- Where an M12 bolt crosses a hollow frame member, something must carry its clamping force from one side to the other.
- The members are square tubes, 120 mm across, with walls of 4 or 5 mm.
- The bolt runs square across the tube, up to 35 mm off its middle, and is tightened to 25 kN.
- What is clamped lies flat on the tube's outer face, so nothing may stand proud.
- It goes in before the frame is painted, and it must let the bolt pass after painting.
- 17 in each machine, 510 a year.

Without support, 25 kN would draw the two thin walls together and the bolt would never stay tight. A sleeve of S235 tube takes the force straight across.

I choose 20 mm outside and 14 mm bore. The ring has an area of 160 mm², so 25 kN gives 156 MPa, below the yield point of 235. A grade 8.8 bolt could reach about 40 kN, or 250 MPa, so the fitter must keep to the limit. The bore leaves 1 mm all round the bolt for paint and a slight weld pull.

The length is 120 mm, the same as the member, so both ends lie flush and can be welded round in their holes. The weld bead stands proud of the tube's face, so it must be ground flush before painting. What is left of it only keeps the sleeve in place, for the bolt's force runs through the sleeve itself. The ends are sawn square and need no other work before welding. One length serves all 17 places, so the saw can run the year's 510 from one setting.

CAD program (FreeCAD, mm):

```python
"""Beam spacer."""

import FreeCAD as App
import Part
from FreeCAD import Vector

SPACERS = {8: (13, 9), 10: (16, 11), 12: (20, 14), 16: (24, 18)}  # outside and bore of what is welded into a tube where a bolt passes
TUBE_120 = (120, 120, 4)


def span(length):
    return -length / 2, length / 2


def boss(d, z0, z1):
    return Part.makeCylinder(d / 2, z1 - z0, Vector(0, 0, z0))


def through(d, reach=200):
    return boss(d, -reach, reach)


def spacer(thread, length):
    outside, bore = SPACERS[thread]
    return boss(outside, *span(length)).cut(through(bore))


def make_beam_spacer():
    return spacer(12, TUBE_120[0])


result = make_beam_spacer()
Part.show(result)
```
